- Holds the lower edge of a touch display out in front of a robot's torso frame. A second support holds the upper edge.
- Datum: front face of the upright frame, on the centreline, at the height of the frame's two screw holes. These lie 20 mm to each side; M3 screws come through from behind.
- Display: its flat back leans 19°, top to the rear. Two M3 threads in that back lie 50 mm to each side, 88.3 mm ahead of the datum and 27.8 mm below it. The display's electronics, 70 mm wide, 30 mm high and 6 mm deep, stand on the middle of the back and begin 25 mm above the threads, measured along it.
- A driver must reach the display's screws from behind.
- Load: a guest's push of 25 N square on the screen, at worst at its lower edge, 19 mm below the display's two threads. The upper support's threads lie 80 mm above these, so 31 N then falls on this part.
- Dry rooms, hidden inside the chest. 500 a year.

The two faces to be joined are almost 90 mm apart and lean 19° to each other, which a sheet with two bends does directly. I use 3.04 mm 5052-H32, which bends at an inside radius of one thickness and holds six turns of M3 thread, so the foot is tapped and needs no nuts.

The foot stands against the frame, a level web runs forward, and the pad turns down along the display's back. Foot and web are 56 mm wide. The pad is 114 mm wide and 17 mm high, so its ends stand out beside the web and a driver gets straight at both screws.

A push of 25 N at the screen's lower edge puts 25 × 99/80 = 31 N on the pad. This has a downward part of 10.1 N at 88 mm and a rearward part of 29.3 N, 17 mm below the web: together 1.4 N m at the foot's bend. The section there is 56 × 3.04²/6 = 86 mm³, so the stress is 16 MPa and the screen feels firm.

The model, in CadQuery:

```python
"""Lower display bracket, as it stands in the robot: x runs to the robot's left, y to the rear and z up from the floor. The brief's datum lies at (0, -23.04, 648)."""

import math
import cadquery as cq

WALL = 2.5
SCREEN_Y, SCREEN_Z, SCREEN_TILT = -104, 660, 19  # middle of the glass
BEZEL_RISE = 3.5
CLEAR = {2: 2.4, 2.5: 2.9, 3: 3.4, 4: 4.5, 5: 5.5}
FRAME_T = 3.04
POST = (20, 40)
POST_Y = POST[1] / 2
DISPLAY, DISPLAY_HOLES = (170, 130, 5), (100, 80)
FOAM_GAP = 2
DISPLAY_WEB, DISPLAY_WEB_W, DISPLAY_PAD = 636, 56, (32, 49)  # height and width of the bracket's web; edges of its pad from the screen's middle
DISPLAY_FOOT_X, DISPLAY_FOOT_Z = 20, 648
TILT = math.radians(SCREEN_TILT)
SCREEN = cq.Plane((0, SCREEN_Y, SCREEN_Z), (1, 0, 0), (0, -math.cos(TILT), math.sin(TILT)))

FRONT_Y = -POST_Y - FRAME_T
DISPLAY_BACK = cq.Plane(
    SCREEN.toWorldCoords((0, 0, BEZEL_RISE - WALL - FOAM_GAP - DISPLAY[2])),
    (-1, 0, 0),
    (0, math.cos(TILT), -math.sin(TILT)),
)

end = DISPLAY_BACK.toWorldCoords((0, -DISPLAY_PAD[1], 0))
web, web_top = DISPLAY_WEB, DISPLAY_WEB + FRAME_T
foot_top = DISPLAY_FOOT_Z + 6
knee = end.y + (web - end.z) * math.tan(TILT) + FRAME_T / math.cos(TILT)
knee_top = end.y + (web_top - end.z) * math.tan(TILT)
pad = (FRAME_T * math.cos(TILT), -FRAME_T * math.sin(TILT))

# the bends have an inside radius of the sheet's thickness
inner = cq.selectors.NearestToPointSelector((0, knee, web)) + cq.selectors.NearestToPointSelector(
    (0, FRONT_Y - FRAME_T, web_top)
)
outer = cq.selectors.NearestToPointSelector((0, knee_top, web_top)) + cq.selectors.NearestToPointSelector(
    (0, FRONT_Y, web)
)
bracket = (
    cq.Workplane("YZ")
    .polyline(
        [
            (end.y + pad[0], end.z + pad[1]),
            (knee, web),
            (FRONT_Y, web),
            (FRONT_Y, foot_top),
            (FRONT_Y - FRAME_T, foot_top),
            (FRONT_Y - FRAME_T, web_top),
            (knee_top, web_top),
            (end.y, end.z),
        ]
    )
    .close()
    .extrude(DISPLAY_WEB_W / 2, both=True)
    .edges(inner)
    .fillet(FRAME_T)
    .edges(outer)
    .fillet(2 * FRAME_T)
)

# the pad's ends stand out beside the web, where a driver reaches their screws
pad_outline = (
    cq.Sketch()
    .rect(DISPLAY_HOLES[0] + 14, DISPLAY_PAD[1] - DISPLAY_PAD[0])
    .vertices()
    .fillet(3)
)
bracket = bracket.union(
    cq.Workplane(DISPLAY_BACK)
    .center(0, -sum(DISPLAY_PAD) / 2)
    .placeSketch(pad_outline)
    .extrude(FRAME_T)
)

display_holes = (
    cq.Workplane(DISPLAY_BACK)
    .pushPoints([(side * DISPLAY_HOLES[0] / 2, -DISPLAY_HOLES[1] / 2) for side in (1, -1)])
    .circle(CLEAR[3] / 2)
    .extrude(4, both=True)
)
foot_holes = (
    cq.Workplane("XZ", origin=(0, FRONT_Y, DISPLAY_FOOT_Z))
    .pushPoints([(DISPLAY_FOOT_X, 0), (-DISPLAY_FOOT_X, 0)])
    .circle(3 / 2)
    .extrude(4, both=True)
)

result = bracket.cut(display_holes).cut(foot_holes)
```
